Fork light switches along the side of a slide report home and end positions. They need something on the carriage to interrupt their beam. Datum: the line through two M3 threads in the carriage's upright side face.

- Threads: 14 apart, level with each other
- Side face: flat from 4.7 above the threads to 7 below
- Fork gap: 5 wide and upright, its middle 3 outside the side face
- Beam: must be covered from 15 to 18 below the threads, over at least 10 mm of travel
- Speed past the switch: 800 mm/s
- It gets knocked in handling and must not rust; 300 a year

One millimetre of 304 sheet leaves 2 mm of air on each side in the fork and needs no coating that could chip. The foot is 24 × 9, which stays on the flat part of the side face and takes two screws, so the flag cannot turn.

The blade has to stand 3 mm out, measured to its middle. A square jog would put two bends 2.5 mm apart, closer than a press brake can form them. I use two 20° bends instead, about 7 mm apart, and below them the blade runs upright again to 19 below the screws.

The blade is 14 long at one end of the foot. At 800 mm/s it shades the beam for 17.5 ms. Corners are rounded by 1 mm and the part is tumbled, since hands pass close to it.

The part in build123d (millimetres):

```python
"""Sensor flag. Lies on its foot; x runs down from the screws. Its upright blade passes through fork switches on the side of the slide's base; the slide comes without them."""

import math
from build123d import *

SIDES = (-1, 1)
CLEARANCE = {3: 3.4, 4: 4.5, 5: 5.5, 6: 6.6, 8: 9}  # ISO 273, medium
BASE_W = 130
CARRIAGE_W = 138
FLAG_T, FLAG_W, FLAG_FOOT, FLAG_DOWN, FLAG_BLADE, FLAG_CORNER = 1, 24, 9, 19, 14, 1
FLAG_KNEE, FLAG_SLANT = 6.5, 20
FORK_OFF = 7  # from the side of the slide's base, which is BASE_W wide, to the middle of the 5 mm gap of a T-shaped fork switch, type EE-SX672
FLAG_HOLES = [s * 7 for s in SIDES]


def outline(*points):
    """A face through the points, whichever way round they go."""
    area = sum(a[0] * b[1] - b[0] * a[1] for a, b in zip(points, points[1:] + points[:1]))
    return Face(Wire.make_polygon(points if area > 0 else points[::-1]))


def folded_section(path, thickness):
    """Sheet that lies to the left of a path, bent at each of its corners."""
    points = [Vector(p) for p in path]
    ways = [(b - a).normalized() for a, b in zip(points, points[1:])]
    lefts = [Vector(-w.Y, w.X) for w in ways]
    others = [p + (a + b) * (thickness / (1 + a.dot(b))) for p, a, b in zip(points, [Vector(), *lefts], [*lefts, Vector()])]
    with BuildSketch() as section:
        add(outline(*[(p.X, p.Y) for p in points + others[::-1]]))
        for k in range(1, len(points) - 1):
            outside, inside = (points[k], others[k]) if ways[k - 1].cross(ways[k]).Z > 0 else (others[k], points[k])
            fillet(section.vertices().sort_by_distance(inside)[0], thickness)
            fillet(section.vertices().sort_by_distance(outside)[0], 2 * thickness)
    return section.sketch


FLAG_SET = BASE_W / 2 + FORK_OFF - CARRIAGE_W / 2 - FLAG_T / 2
FLAG_PATH = [(-FLAG_FOOT / 2, 0), (FLAG_KNEE, 0), (FLAG_KNEE + FLAG_SET / math.tan(math.radians(FLAG_SLANT)), FLAG_SET), (FLAG_DOWN, FLAG_SET)]


def flag_corners(tip):
    """The foot with the blade at one end of it, clockwise."""
    x, y = FLAG_FOOT / 2, FLAG_W / 2
    return [(-x, -y), (-x, y), (x, y), (x, FLAG_BLADE - y), (tip, FLAG_BLADE - y), (tip, -y)]


with BuildPart() as flag:
    extrude(Plane.XZ * folded_section(FLAG_PATH, FLAG_T), amount=FLAG_W / 2, both=True)
    with BuildSketch() as shape:
        add(outline(*flag_corners(FLAG_DOWN)))
        fillet(shape.vertices(), FLAG_CORNER)
    extrude(amount=FLAG_SET + FLAG_T, mode=Mode.INTERSECT)
    with Locations(*[(0, y) for y in FLAG_HOLES]):
        Hole(CLEARANCE[3] / 2)

result = flag.part
```
